Each half of a split furnace has a hot stainless inner shell, hung in a cooler outer shell by six brackets. The inner shell and its lining weigh about 15 kg, so one bracket carries 25 N downward. The inner shell ends in flat tabs 1.5 mm thick with a 5.5 mm hole for an M4 screw, which is driven from the parting side. The screw's axis lies 51 mm from the inside of the outer wall, a 2 mm steel sheet, and is parallel to it. The bracket's seat for the tab is square to that wall. Cooling air must pass between the shells, and the inner shell may reach 220 °C. With twelve to a furnace, 720 are made a year.

An L of 3 mm S235, laser cut and folded once, joins the two faces that lie square to each other. Its 28 mm foot is welded flat to the outer wall. The web stands out 61 mm, which puts the tapped M4 hole 51 mm from the wall with 10 mm of metal beyond it.

The bracket is 30 mm wide, and the weight acts along that width. At the wall the moment is 25 x 51 = 1,275 N·mm on a section modulus of 3 x 30²/6 = 450 mm³, or 3 MPa. The thickness is there for the thread: 3 mm holds four turns of M4, so no nut has to be reached behind the tab.

A narrow bracket also blocks little of the air gap. One shape serves left and right, since turning it over mirrors it.

The model, in build123d:

```python
"""Liner bracket. Origin at its screw"""

from build123d import *

DEPTH = 480
HALF = DEPTH / 2
SHEET = 2
X = Vector(1, 0, 0)
Z = Vector(0, 0, 1)
BRACKET_T = 3
BRACKET_H = 30
BRACKET_Y = 187
UPWARD = (Align.CENTER, Align.CENTER, Align.MIN)
CUT = Mode.SUBTRACT


def rods(starts, way, d, length, mode=Mode.ADD):
    with Locations(*[Plane(start, z_dir=way) for start in starts]):
        Cylinder(d / 2, length, align=UPWARD, mode=mode)


def drill(starts, way, d, depth):
    rods(starts, way, d, depth, CUT)


def folded(path, t, r, start, end, plane=Plane.XY):
    """Sheet that lies to the left of the path, bent to the inside radius r, from start to end along the plane's normal."""
    points = [Vector(p) for p in path]
    lefts = [Z.cross(b - a).normalized() for a, b in zip(points, points[1:])]
    pairs = list(zip(lefts[:1] + lefts, lefts + lefts[-1:]))
    others = [p + (a + b) * (t / (1 + a.dot(b))) for p, (a, b) in zip(points, pairs)]
    with BuildSketch(plane.offset(start)) as section:
        Polygon(*points, *others[::-1], align=None)
        for p, q, (a, b) in list(zip(points, others, pairs))[1:-1]:
            inner, outer = (q, p) if a.cross(b).Z > 0 else (p, q)
            for corner, radius in ((inner, r), (outer, r + t)):
                fillet(section.vertices().sort_by_distance(corner)[0], radius)
    extrude(section.sketch, end - start, dir=plane.z_dir)


reach = HALF - SHEET - BRACKET_Y
with BuildPart() as p:
    folded([(28, reach), (0, reach), (0, -10)], BRACKET_T, BRACKET_T, -BRACKET_H / 2, BRACKET_H / 2)
    drill([(0, 0, 0)], X, 4, BRACKET_T)

result = p.part
```
